In a fire, a soldered link melts and lets a tank lid fall. Your part is the lever that keeps most of the lid's load off that link until then.

It turns on a 6 mm pin. Measure from the pin's axis, with y along the lid's stay and z toward the lid. A 5 mm thick steel catch on the same pin must turn as one with it. The catch brings a moment of up to 3.35 N m, which drives the lower end toward +y.

The link is brass and rated for 200 N. Its eye is 6 mm in diameter, centred at y -3, and lies between z -23.1 and -23.9. To reach it you pass a 2 mm web at z -20.3 to -22.3, through a slot 5 mm wide that runs from y -7.5 out to the open end at +y. Once the link parts, the lever must swing out that way by 80° without catching.

Yearly need: 3,000.

The lever's arm decides the link's load. With the eye 23.5 mm from the pin, the link holds 3,350 / 23.5 = 143 N, inside its 200 N rating.

A flat piece of 4 mm S235 passes the 5 mm slot with 0.5 mm a side. It is laser-cut, and the catch is welded to its face round the hub, which has a 7 mm radius and a 6.4 mm hole.

From the hub the outline narrows to a horn that ends at z -26.5, about 2.6 mm beyond the link. A 4 mm thick horn in a 6 mm round eye has 4.5 mm of length to use. Its front edge is straight and bears on the eye's +y side. The back edge slopes, so the horn is about 3.5 mm wide in the eye, enters easily and drops out when the solder lets go.

Bending in the arm is highest about halfway down, at roughly 30 MPa.

The part in OpenSCAD (millimetres):

```openscad
// Trigger. A lever on the lid pin. Its horn stands in the link's upper eye and passes on a fifth of the stay's thrust.

$fn = 96;

BAR_T = 4;
PIN_HOLE = 6.4;
EYE = 7;
EAR = 10;
BAR_W = 20;
WEB_Z = -BAR_W / 2 - 0.3;  // inside of the web, measured from the stay's middle line, which lies at z = -EAR
HORN_L = 26.5;
LINK_EYES = [-39, -3];
LINK_EYE = 6;

horn = LINK_EYES[1] + sqrt(pow(LINK_EYE, 2) - pow(BAR_T, 2)) / 2;
neck = WEB_Z - EAR;

// An outline through corners [y, z], rounded about a pin hole at eye.
module cheek(corners, eye, r) {
    difference() {
        union() {
            hull() {
                translate(eye) circle(r);
                polygon([eye, corners[0], corners[len(corners) - 1]]);
            }
            polygon(concat([eye], corners));
        }
        translate(eye) circle(d = PIN_HOLE);
    }
}

module trigger() {
    rotate([90, 0, 90])
        linear_extrude(BAR_T, center = true)
            cheek([
                [horn - BAR_T - 1, neck],
                [horn - BAR_T / 2, -HORN_L],
                [horn, -HORN_L],
                [horn, neck]
            ], [0, 0], EYE);
}

trigger();
```
